On the unsteered rear axle of an electric passenger van, each wheel is kept straight by a level tie rod, and this part anchors the rod's inner end to the frame's rearmost steel axle plate. The rod's ball stud has a 20 mm shank with a grip of 30 mm; its axis lies 43.7 mm behind the plate's upright rear face, measured at the middle of the grip, and leans 4° so that its top is farther from the plate. The plate's outer edge slants across ahead of the grip: square to the axis from the grip's foot, it lies 21 mm nearer the van's middle than the axis, and from the grip's top 17 mm farther out. Peak drive torque puts about 6 kN on the rod, either way across the van, at a ball centre 35 mm below the grip, in road spray and salt; 400 are needed a year.

The brief asks for a stiff 30 mm thick eye, held close to a steel plate. A 90 mm length of 60 × 30 flat bar in S355 gives the grip as it comes and can be welded straight to the plate, so only sawing and one reamed 20 mm hole remain.

The hole sits midway along the 90 mm, but 42.7 mm from the welded edge, which puts the stud 43.7 mm off the plate once the lug leans 4°. That leaves 17.3 mm behind the hole's centre, just enough for the nut's 34.5 mm flange.

The ball hangs 50 mm below the bar's middle, so 6 kN twists the root with 300 N m. The plate backs only part of the 90 mm edge, 24 mm along the underside and 62 mm along the top; the rest hangs free past the plate. On this root, about 43 × 30, the twist makes about 34 MPa, and bending adds 6,000 × 42.7 / 6,900 = 37 MPa at the outer corner: together about 70 MPa, a fifth of S355's yield. The weld must run all round this root, along the plate's slanting edge too, and fill the 2 mm gap that the lean leaves at the top. Stiffness and weld length set the size, not strength. The lug is painted after welding, with the hole masked.

CAD program (CadQuery, mm):

```python
"""Toe lug. x runs outward along its 90 mm, from the end nearer the van's middle; the edge at y = 30 is welded to the plate, and z = 0 is the middle of the grip."""

import math
import cadquery as cq

CASTER = 4
CHEEK_X = 142
CHEEK_T = 15
CHEEK_OUT = CHEEK_X + CHEEK_T
EAR_Z = 88
EAR_T = 30
TIE_X = 195
TIE_SHANK = 20
RACK_X = TIE_X * math.cos(math.radians(CASTER)) + EAR_Z * math.sin(math.radians(CASTER))


def sin(a):
    return math.sin(math.radians(a))


def cos(a):
    return math.cos(math.radians(a))


TOE_EYE = (45, 30 - (RACK_X - CHEEK_OUT - EAR_T / 2 * sin(CASTER)) / cos(CASTER))  # the lug leans 4° with the stud, and its lower edge touches the plate

result = (
    cq.Workplane("XY")
    .box(90, 60, EAR_T, centered=(False, True, True))
    .faces(">Z")
    .workplane(origin=(0, 0, 0))
    .pushPoints([TOE_EYE])
    .hole(TIE_SHANK)
)
```
